Front upright of a robot head's neck, 50 a year. Two cranks swing beside it and push the head about. Datum: bench level on the centre line, x across, z up.

- Its rear face is 12 mm ahead of the neck pivot; rod ends pass 21.5 mm ahead.
- It stands above a foot plate whose top is at z = 6. M4 screws hold it there at x = ±28.5, z = 11.5.
- M4 screws through spacers tie it to a rear plate at x = 0, z = 26, 70 and 113.
- A yoke sits on top at z = 123, with M3 screws from above at x = ±12, 3.2 mm ahead of the rear face.
- The cranks turn about x = ±29.5, z = 45, at the post's own depth. Their noses, 4 mm in radius, run on a 20 mm radius, from 50° above level to 55° below, pointing inward.
- At 55° below, each crank must be stopped. Its straight flank then passes through x = ±18.8, z = 24.7 and rises outward at 11.6°; force 480 N.
- The yoke pulls up with 350 N when the cranks are level, and with up to 700 N when they are low.

A level crank's nose reaches in to 29.5 - 20 - 4 = 5.5 mm from the centre line. The post is therefore 10 mm wide there, which leaves 0.5 mm a side.

That is still ample for strength. At the spacer hole at z = 70, the 700 N pull meets (10 - 4) x 6.35 = 38 mm², or 18 MPa.

The shape is a flat outline, so it is laser-cut from 6.35 mm aluminium 6061-T6, then drilled and tapped in a jig and anodised. The thickness lets the yoke's M3 threads run down inside the plate with 1.7 mm of metal on either side. Their pilot holes end at z = 114, so the slope under the head runs from z = 108 at the stem up to 114, which leaves 1.3 mm under the holes. A slope 2 mm higher would let the drill break out askew, by 0.7 mm at the holes' outer edge.

The top widens to 35 mm for the yoke, and the foot to 68 mm for its two screws. The foot's shoulders are cut along the line of the lowered crank's flank. Each crank so lands on a face and not on a corner, and no separate stop is needed.

The model, in CadQuery:

```python
"""Post. Lies flat: y is the height, z runs from its back to its front."""

import math
import cadquery as cq

CRANK_Z, CRANK_X, CRANK_R, CRANK_SWING = 45, 29.5, 20, (-55, 50)
FLANGE_PCD = 27
CRANK_EYE = 4.6
CRANK_NOSE = 4
PLATE_T, PLATE_Y, POST_W, POST_HEAD, POST_TOP = 6.35, 12, 10, 35, CRANK_Z + 78
SPACER_Z = (CRANK_Z - 19, CRANK_Z + 25, CRANK_Z + 68)
FOOT_X, FOOT_BOLT, YOKE_BOLT, YOKE_TAP, YOKE_DRILL = 34, (28.5, 11.5), (12, PLATE_Y + PLATE_T / 2), 8, 9
BASE_T = 6
CRANK_LUG = (-4, 6)  # along the crank's flank, from where it leaves the nose


def polar(r, degrees):
    return r * math.cos(math.radians(degrees)), r * math.sin(math.radians(degrees))


def both_halves(points):
    return points + [(-x, z) for x, z in reversed(points)]


def crank_lug():
    """The ends of the face that a crank's flank lands on."""
    facing = 180 - CRANK_SWING[0] + crank_flank()
    touch = cq.Vector(CRANK_X, CRANK_Z) + cq.Vector(*polar(CRANK_R, 180 - CRANK_SWING[0])) + cq.Vector(*polar(CRANK_NOSE, facing))
    return [(touch + cq.Vector(*polar(along, facing + 90))).toTuple()[:2] for along in reversed(CRANK_LUG)]


def post_outline():
    points = both_halves([
        (FOOT_X, BASE_T),
        (FOOT_X, CRANK_Z - 28),
        *crank_lug(),
        (POST_W / 2, CRANK_Z - 17),
        (POST_W / 2, POST_TOP - 15),
        (POST_HEAD / 2 - 2, POST_TOP - 9),  # this slope keeps below the yoke's pilot holes
        (POST_HEAD / 2, POST_TOP - 3),
        (POST_HEAD / 2, POST_TOP),
    ])
    corners = cq.selectors.BoxSelector((-FOOT_X - 1, BASE_T + 1, -1), (FOOT_X + 1, POST_TOP - 5, 1))
    return cq.Sketch().polygon(points + points[:1]).vertices(corners).fillet(3)


def yoke_holes(d, depth):
    return (
        cq.Workplane("XZ", origin=(0, POST_TOP, PLATE_T / 2))
        .pushPoints([(side * YOKE_BOLT[0], 0) for side in (-1, 1)])
        .circle(d / 2)
        .extrude(depth)
    )


def crank_bolts():
    return [polar(FLANGE_PCD / 2, a) for a in (-60, 60)]


def crank_flank():
    """The angle between the crank's radius and the way its flank faces."""
    x, y = crank_bolts()[1]
    return 90 - math.degrees(math.atan2(y, CRANK_R - x) + math.asin((CRANK_EYE - CRANK_NOSE) / math.hypot(y, CRANK_R - x)))


outline = post_outline()
post = (
    cq.Workplane("XY")
    .placeSketch(outline)
    .extrude(PLATE_T)
    .faces(">Z")
    .workplane(origin=(0, 0, PLATE_T))
    .pushPoints([(0, z) for z in SPACER_Z])
    .hole(4)  # M4
    .faces(">Z")
    .workplane(origin=(0, 0, PLATE_T))
    .pushPoints([(side * FOOT_BOLT[0], FOOT_BOLT[1]) for side in (-1, 1)])
    .hole(4.5)
    .cut(yoke_holes(3, YOKE_TAP))  # M3
    .cut(yoke_holes(2.5, YOKE_DRILL))
)

result = post
```
